- This cross-member joins both side tubes of a wheelchair frame at the front of the battery bay. Heights are from the floor, widths from the centre plane.
- Side tubes: 40 mm, running fore and aft at ±171, heights 88 and 338.
- Bay channel behind it: 268 wide, underside at 82.
- Two arms of the tilting seat frame, at 140 to 148 each side, come to rest on it with their undersides at 322; up to 1.6 kN each.
- Two 8 mm lugs meet its front at 15.5 to 23.5 each side, up to height 150, with ribs opposite them behind. They carry an actuator's foot 182 ahead, loaded with 6.2 kN.
- Two rope ends, M8 studs at ±60, height 71, pull forward with 1.45 kN each.
- The actuator, its springs and electric leads pass through the middle; two 10 mm cable sheaths cross just above height 125 at ±60.
- Outdoor use; 400 a year.

A U-shaped plate reaches all four tube runs and leaves the middle open. I cut it by laser from 6 mm S235, break its edges on the mill, and weld it in.

The outer edges have part-round notches of 40.2 mm, so the tubes locate themselves. The horn inside each upper notch ends at height 328, where it is 4 mm wide. Carried on to 338, it would thin to 1.4 mm: its tip would burn away under laser and torch, and a weld bead there could foul the seat arm, which passes 3 mm from the tube. At 328 the tube is 5.7 mm from the arm. The opening is 224 mm wide. Its sill lies at 125, under the sheaths, and rises to 154 in the middle to back the full height of the lugs. Corners of 30 mm radius lead the load from sill to uprights.

Each upright has a flat at height 322 as the stop for a seat arm: 1.6 kN on 8 x 6 mm is 33 MPa. The rope studs pass through 9 mm holes and are held by nuts, so a rope can be changed.

CAD program (CadQuery, mm):

```python
"""Front bulkhead."""

import cadquery as cq

PLATE, GAP = 8, 1
LAYER = PLATE + GAP
SUPPORT_Y = 122 + LAYER
SUPPORT_FACE, SHIM = SUPPORT_Y + PLATE, 1
TILT_ARM_Y = SUPPORT_FACE + SHIM
FLOAT = 0.5
CLEARANCE = {3: 3.4, 4: 4.5, 5: 5.5, 6: 6.6, 8: 9, 10: 11}
TUBE_D = 40
TUBE_BEND = 125
TUBE_Y = 171
TUBE_Z = 338
TUBE_LOW_Z = TUBE_Z - 2 * TUBE_BEND
BULKHEAD = 6
TILT_REST_Z = 322
HORN_Z = 328  # the horns beside the upper tubes end here, still 4 mm wide
SILL_Z = 125
RIB_Z = 150
ROPE_Y = 60
ROPE_END_Z = 71

TILT_BOSS_Y = TILT_ARM_Y + LAYER + FLOAT


def make_front_bulkhead():
    # corners as (x, y) or (x, y, radius)
    half = [(TUBE_Y, 60, 4), (TUBE_Y, HORN_Z), (TILT_BOSS_Y, HORN_Z), (TILT_BOSS_Y, TILT_REST_Z), (112, TILT_REST_Z, 6), (112, SILL_Z, 30), (46, SILL_Z, 10), (32, RIB_Z + 4, 6)]
    notches = [(side * TUBE_Y, z) for side in (-1, 1) for z in (TUBE_LOW_Z, TUBE_Z)]
    ropes = [(side * ROPE_Y, ROPE_END_Z) for side in (-1, 1)]

    body = (
        cq.Workplane("XY")
        .polyline([c[:2] for c in half] + [(0, RIB_Z + 4), (0, 60)])
        .close()
        .extrude(BULKHEAD)
    )
    for x, y, radius in [c for c in half if len(c) == 3]:
        body = body.edges(cq.selectors.NearestToPointSelector((x, y, BULKHEAD / 2))).fillet(radius)
    body = body.mirror("YZ", union=True)

    tubes = cq.Workplane("XY").pushPoints(notches).circle((TUBE_D + 0.2) / 2).extrude(BULKHEAD)
    rope_holes = cq.Workplane("XY").pushPoints(ropes).circle(CLEARANCE[8] / 2).extrude(BULKHEAD)
    return body.cut(tubes).cut(rope_holes)


result = make_front_bulkhead()
```
